The encoder board on top of a robot-carried servo motor needs a cover against knocks, dust and splashed adhesive.

It stands on a plate of 44.5 × 65 mm with 2 mm corners; the plate's upper face is zero. A step on the plate, 40.3 × 60.8 mm with 5 mm corners and 1.5 high, locates the cover. Four M1.6 × 6 screws come up through the plate, 2 mm in from both edges at each corner, and enter 3.5 mm. The tallest item on the board reaches 11.8 mm. Nothing may stick out past the plate's edges, because the robot works in tight spaces.

Some of the motor's heat comes up through the plate and should leave here. Keep the weight down. The yearly need is 300.

Heat and weight both point to aluminium, and 300 a year does not repay a casting tool, so the cap is milled from 6061 and anodised black.

The walls are 2 mm, which leaves a room of 40.5 × 61 mm that fits over the step. The room's 5 mm corners inside the 2 mm outer ones leave solid metal for the M1.6 threads, with about 1.2 mm round each, so no posts are needed. The threads are 4.5 mm deep.

The body is 13.7 mm high with a 1.5 mm roof. That leaves 12.2 mm inside, 0.4 mm over the tallest item.

Eight fins, 1.6 mm thick, 3.3 high and 60 long, add 8 × 2 × 3.3 × 60 = 3,170 mm² and more than double the top's surface. The gaps are 3.4 mm, wide enough for a 3 mm cutter.

The part in CadQuery (millimetres):

```python
"""Cap."""

from math import radians, tan
import cadquery as cq

edge = 0.3
drill_angle = 118
corners = [(1, 1), (-1, 1), (-1, -1), (1, -1)]
coarse_pitch = {1.6: 0.35, 2: 0.4, 3: 0.5, 4: 0.7, 5: 0.8, 6: 1}
cap_width, cap_depth, cap_height, cap_corner, cap_bevel = 44.5, 65, 13.7, 2, 0.7
cap_y = (cap_depth - cap_width) / 2  # it overhangs the motor at the back
cap_wall, cap_roof, room_corner = 2, 1.5, 5
room_width, room_depth = cap_width - 2 * cap_wall, cap_depth - 2 * cap_wall
fins, fin_pitch, fin_width, fin_height, fin_length, fin_bevel = 8, 5, 1.6, 3.3, 60, 0.4
cap_screw_inset = 2
cap_thread = 4.5  # M1.6
cap_screws = [(x * (cap_width / 2 - cap_screw_inset), cap_y + y * (cap_depth / 2 - cap_screw_inset)) for x, y in corners]


def drill_point(d):
    return d / 2 / tan(radians(drill_angle / 2))


def tap_drill_depth(d, depth):
    return depth + 3 * coarse_pitch[d]


def tapped(d, depth):
    """A blind thread and the tap drill's hole beyond it, up from the origin."""
    drill = d - coarse_pitch[d]
    drill_depth = tap_drill_depth(d, depth)
    return (
        cq.Workplane("XZ")
        .polyline([
            (0, 0),
            (d / 2, 0),
            (d / 2, depth),
            (drill / 2, depth),
            (drill / 2, drill_depth),
            (0, drill_depth + drill_point(drill)),
        ])
        .close()
        .revolve(360, (0, 0), (0, 1))
    )


piece = (
    cq.Workplane("XY", origin=(0, cap_y, 0))
    .rect(cap_width, cap_depth)
    .extrude(cap_height)
    .edges("|Z")
    .fillet(cap_corner)
    .faces(">Z")
    .edges()
    .chamfer(cap_bevel)
    .faces("<Z")
    .edges()
    .chamfer(edge)
)

room = (
    cq.Workplane("XY", origin=(0, cap_y, 0))
    .rect(room_width, room_depth)
    .extrude(cap_height - cap_roof)
    .edges("|Z")
    .fillet(room_corner)
)
piece = piece.cut(room)

cooling_fins = (
    cq.Workplane("XY", origin=(0, cap_y, cap_height))
    .rarray(fin_pitch, 1, fins, 1)
    .rect(fin_width, fin_length)
    .extrude(fin_height)
)
piece = piece.union(cooling_fins).faces(">Z").edges("|Y").chamfer(fin_bevel)

screw_hole = tapped(1.6, cap_thread)
for x, y in cap_screws:
    piece = piece.cut(screw_hole.translate((x, y, 0)))

result = piece
```
